Two 16 kg battery packs stand side by side in a vehicle's hull, and a pair of these parts holds them down.

Datum: the top of a steel post midway between the packs, x across them. The post is tapped M6 and stands 4 mm higher than the packs' tops. The packs reach from 8 to 203 mm on either side. Foam pads, 176 x 16 mm and centred 105.5 mm from the post, fill the 4 mm when squeezed.

Cables cross on top in clips, held by 4.8 mm tapping screws at x = -35, 35, 73 and 166.5. Rails stand at x = -208 and +208, and the deck's ribs are 90 mm above the post.

In a 3 g jolt, each pack pushes up on each of these parts with 235 N. Yearly need: 400.

The part is a beam, held in the middle and pushed up on both arms: 235 N x 105.5 mm = 25 N m at the post. A 20 x 20 x 1.5 mm S235 tube sees about 75 MPa there, even with its bolt holes. Its flat underside carries the pads, and its flat top the cable clips.

It is sawn to 390 mm, which covers both pads and stays 13 mm short of the rails.

The M6 bolt would crush a hollow tube. So the top wall has a 12.2 mm hole for a spacer sleeve, which stands on the bottom wall, where the hole is only 6.6 mm. The bolt then clamps sleeve and bottom wall tight on the post, and the post's height sets the squeeze of the foam.

Four 3.9 mm pilot holes in the top wall take the clips' screws. Zinc plating covers it.

The model, in FreeCAD:

```python
"""Battery strap. Along x, its underside on z = 0."""

import FreeCAD as App
import Part
from FreeCAD import Vector

TUBE, TUBE_WALL, TUBE_CORNER = 20, 1.5, 2  # railing, deck ribs and straps
RAIL_X = 208
CLEARANCE = {3: 3.4, 4: 4.5, 5: 5.5, 6: 6.6, 8: 9, 10: 11, 12: 13.5}
SLEEVE_HOLE = 12.2
PHASE_SOCKET = (-22, -145, 24, 12)
MOTOR_PLATE_T = 6
GEARBOX_X = RAIL_X - MOTOR_PLATE_T
STRAP_L = 390
POWER_D = 10
PHASE_D = 16
BUNDLE_D = 13
PLUS_LANE, MINUS_LANE, PHASE_LANE, SIGNAL_LANE = -22, 22, GEARBOX_X + PHASE_SOCKET[1], 181  # where they cross the straps
CLIPS = [(PLUS_LANE, POWER_D, -1), (MINUS_LANE, POWER_D, 1), (PHASE_LANE, PHASE_D, 1), (SIGNAL_LANE, BUNDLE_D, -1)]  # lane, bore, side of the screw
CLIP_REACH = 8
CLIP_PILOT = 3.9


def rounded_bar(width, height, radius, length):
    """Along z, about its middle."""
    bar = Part.makeBox(width, height, length, Vector(-width / 2, -height / 2, -length / 2))
    return bar.makeFillet(radius, [e for e in bar.Edges if e.BoundBox.ZLength > length / 2])


def box_tube(width, height, wall, length):
    """Along z, about its middle."""
    corner = wall * TUBE_CORNER / TUBE_WALL
    outer = rounded_bar(width, height, corner, length)
    inner = rounded_bar(width - 2 * wall, height - 2 * wall, corner - wall, length)
    return outer.cut(inner)


def square_tube(side, wall, length):
    return box_tube(side, side, wall, length)


def clip_screw_x(lane, bore, side):
    return lane + side * (bore / 2 + CLIP_REACH)


strap = square_tube(TUBE, TUBE_WALL, STRAP_L)
strap.Placement = App.Placement(Vector(0, 0, TUBE / 2), App.Rotation(Vector(0, 1, 0), 90))
strap = strap.cut(Part.makeCylinder(CLEARANCE[6] / 2, TUBE + 2, Vector(0, 0, -1)))
strap = strap.cut(Part.makeCylinder(SLEEVE_HOLE / 2, TUBE / 2, Vector(0, 0, TUBE / 2)))
for clip in CLIPS:
    strap = strap.cut(Part.makeCylinder(CLIP_PILOT / 2, TUBE / 2, Vector(clip_screw_x(*clip), 0, TUBE / 2)))

result = strap
Part.show(result)
```
